The head of a hospital robot widens from a neck 150 mm across to a band 332 mm across, whose lower edge is 111 mm above the neck's top; the visible cover between them is needed 200 times a year and gets wiped with disinfectant. It sits on the neck's top, between the neck's frame and four M6 standoffs, 10 mm across flats, which stand 30 mm to each side and 44 mm fore and aft of the axis and carry the rest of the head. A 50 mm pipe rises through the middle. A knock on the head presses or lifts each standoff with about 70 N.

This is a large, thin, visible shape at 200 a year, so it is vacuum formed in ABS, trimmed on a router and painted. The form has about 1.65 times the area of its opening, so the sheet thins as it is drawn: 4 mm sheet leaves about 2.4 mm on average, close to the 2.5 mm wall in the program.

The floor is flat, so that the standoffs clamp it to the neck's frame. The knock then passes through the floor only as pressure under the standoffs, and the curved wall carries nothing but itself. The four holes are 6.6 mm for M6, and the middle one is 54 mm, which leaves 2 mm round the pipe.

From the floor the wall starts almost upright and continues the neck's line. It then sweeps out through a 25 mm hollow and a 40 mm round to the rim. Every part of the wall opens upward, so it leaves the mould in one pull. The form runs on past the rim and is trimmed level at 111 mm, where it meets the band.

The part in build123d (millimetres):

```python
"""Head bowl. z = 0 is the ground under the robot; the neck's top, where the bowl sits, is at z = 1336."""

import functools
from build123d import *

WALL = 2.5  # all formed shells
TRIM = 10  # how far a form runs on past the trimmed edge
NECK_R = 75
NECK_TOP = 1336
HEAD_R = 166
HEAD_SEAM = 1447
BOWL_WAIST, BOWL_BELLY = 1352, 1422
CLEAR = {3: 3.4, 4: 4.5, 5: 5.5, 6: 6.6, 8: 9}
SIDES = (1, -1)  # the robot's left, then its right
SUPPORT_SCREW = (30, 44)
PIPE_D = 50


def corners(x, y, centre=(0, 0)):
    return [(centre[0] + a * x, centre[1] + b * y) for b in (-1, 1) for a in SIDES]


def outline(points, radii=None):
    """A polygon with some of its corners rounded: radii maps a corner's number to its radius."""
    area = sum(a[0] * b[1] - b[0] * a[1] for a, b in zip(points, [*points[1:], points[0]]))
    with BuildSketch() as sketch:
        Polygon(*(points if area > 0 else points[::-1]), align=None)
        for number, radius in (radii or {}).items():
            fillet(sketch.vertices().sort_by_distance((*points[number], 0))[0], radius)
    return sketch.sketch


def turned(points, radii=None):
    """The solid that an outline of (r, z) sweeps about z."""
    with BuildPart() as part:
        revolve(Plane.XZ * outline(points, radii), Axis.Z)
    return part.part


def beside(points, distance):
    """The line that runs that far to the left of a line of points."""
    ways = [(Vector(*b) - Vector(*a)).normalized() for a, b in zip(points, points[1:])]
    lefts = [Vector(-way.Y, way.X) for way in ways]
    spots = [Vector(*point) + (a + b) * (distance / (1 + a.dot(b))) for point, a, b in zip(points, lefts[:1] + lefts, lefts + lefts[-1:])]
    return [(spot.X, spot.Y) for spot in spots]


def form(points, radii, wall):
    """A round form, wall inside the outer face. Its line runs upward; a negative radius is a hollow."""
    line = [(r if given[0] else 0, z) for given, (r, z) in zip(points, beside(points, wall))]
    start = [(0, line[0][1])] if line[0][0] else []
    end = [(0, line[-1][1])] if line[-1][0] else []
    return turned(start + line + end, {k + len(start): abs(r - wall) for k, r in radii.items()})


@functools.cache
def bowl_form(wall):
    points = [(0, NECK_TOP), (NECK_R, NECK_TOP), (NECK_R + 1, BOWL_WAIST), (HEAD_R - 1, BOWL_BELLY), (HEAD_R + 0.5, HEAD_SEAM + TRIM)]
    return form(points, {1: WALL + 0.5, 2: -25, 3: 40}, wall)


with BuildPart() as part:
    add(bowl_form(0))
    add(bowl_form(WALL), mode=Mode.SUBTRACT)
    split(bisect_by=Plane.XY.offset(HEAD_SEAM), keep=Keep.BOTTOM)
    with Locations((0, 0, NECK_TOP)):
        Hole(PIPE_D / 2 + 2, 5)
        with Locations(*corners(*SUPPORT_SCREW)):
            Hole(CLEAR[6] / 2, 5)

result = part.part
```
